Front uprights, left and right, for a patient-lifting frame: 500 a year. Heights are from the post's foot, which stands on a rail 50 mm wide. The top cap sits at 757 mm.

Through the post from front to rear:
- M8 bolts at 270, 349 and 428 mm for the seat's rails, and at 604 and 654 mm for the console, each in a 14 mm sleeve;
- a cable tie at 470 mm.

On the front face, M5 screws for a handle at 718 and 748 mm, 17.5 mm either side of centre.

Sideways:
- 22 mm drive spacers through both walls at 675 and 720 mm;
- M4 rivet nuts (6 mm holes) outside at 20, 235, 450 and 743 mm, and inside at 20 and 235 mm.

A motor starts 61 mm behind the front face. The rails put up to 330 N m of fore-and-aft bending into each post.

Bending and a crowd of fixings decide this post. I choose 50 x 50 x 2 mm square tube in S235, sawn to 757 mm and drilled in a jig. It matches the rail's width and leaves 11 mm to the motor.

The weakest place for the 330 N m is at a 14 mm sleeve hole, which cuts the front and rear walls. The section modulus left there is about 4450 mm³, so the stress is about 74 MPa even before the welded sleeve helps.

The sleeves and the 22 mm spacers pass both walls, so they can be welded at both ends and the bolts do not crush the tube. The handle's 5.5 mm holes are also drilled through front and rear. The right post is then the left one turned half round, and one drilling jig makes both. The cable tie uses a 9 mm hole at 470 mm; there is a second one at 510 mm.

CAD program (FreeCAD, mm):

```python
"""Front post."""

import FreeCAD as App
import Part
from FreeCAD import Vector

X = Vector(1, 0, 0)
Y = Vector(0, 1, 0)
CLEAR = {3: 3.4, 4: 4.5, 5: 5.5, 6: 6.6, 8: 9, 10: 11, 12: 13}  # clearance holes, ISO 273
WIDTH = 850
WALL = 2
BASE_TOP = 115
POST = 50
COLUMN_DEPTH = 390
POST_TOP = 872
POST_Y = (POST / 2, COLUMN_DEPTH - POST / 2)
COVER_SCREW_Z = (135, 350, 565, 858)
SPARE_HOLE_Z, RIVET_NUT = (585, 625), (6, 11)
POST_SLEEVE = (14, 2)  # diameter and wall
RAIL_BOLT_Z = (385, 464, 543)
MOUNTS = [(POST_Y[0], 790), (POST_Y[0], 835), (POST_Y[1], 725), (POST_Y[1], 835)]
PILLAR_D = 22
CONSOLE_BOLT_Z = (719, 769)
HANDLE_Z = 848
HANDLE_SCREWS = [(x, z) for x in (-17.5, 17.5) for z in (-15, 15)]


def rounded_bar(w, h, length, radius):
    """An upright bar with rounded corners, centred on the z axis."""
    bar = Part.makeBox(w, h, length, Vector(-w / 2, -h / 2, 0))
    upright = [e for e in bar.Edges if abs(e.CenterOfMass.z - length / 2) < 1e-6]
    return bar.makeFillet(radius, upright)


def box_section(w, h, length, wall=WALL):
    outside = rounded_bar(w, h, length, wall + 1)
    inside = rounded_bar(w - 2 * wall, h - 2 * wall, length, 1)
    return outside.cut(inside)


def holes(shape, d, spots, way, depth=None):
    """Holes along way: through all, or from each spot to a depth."""
    for spot in spots:
        start = Vector(*spot)
        if depth is None:
            start = start - way * WIDTH
        shape = shape.cut(Part.makeCylinder(d / 2, depth or 2 * WIDTH, start, way))
    return shape


def post(y):
    """What front and rear posts share. +x is the outer side."""
    mounts = [(0, 0, z - BASE_TOP) for at, z in MOUNTS if at == y]
    tube = box_section(POST, POST, POST_TOP - BASE_TOP)
    tube = holes(tube, RIVET_NUT[0], [(0, 0, z - BASE_TOP) for z in COVER_SCREW_Z], X, POST)  # cover
    tube = holes(tube, RIVET_NUT[0], [(0, 0, z - BASE_TOP) for z in COVER_SCREW_Z[:2]], X * -1, POST)  # battery casing
    return holes(tube, PILLAR_D, mounts, X)  # the drive's spacers pass through both walls


def make_front_post():
    tube = post(POST_Y[0])
    tube = holes(tube, CLEAR[8], [(0, 0, z - BASE_TOP) for z in SPARE_HOLE_Z], Y)
    tube = holes(tube, POST_SLEEVE[0], [(0, 0, z - BASE_TOP) for z in RAIL_BOLT_Z + CONSOLE_BOLT_Z], Y)
    return holes(tube, CLEAR[5], [(x, 0, HANDLE_Z + z - BASE_TOP) for x, z in HANDLE_SCREWS], Y)  # in both walls: one post serves either side


result = make_front_post()
Part.show(result)
```
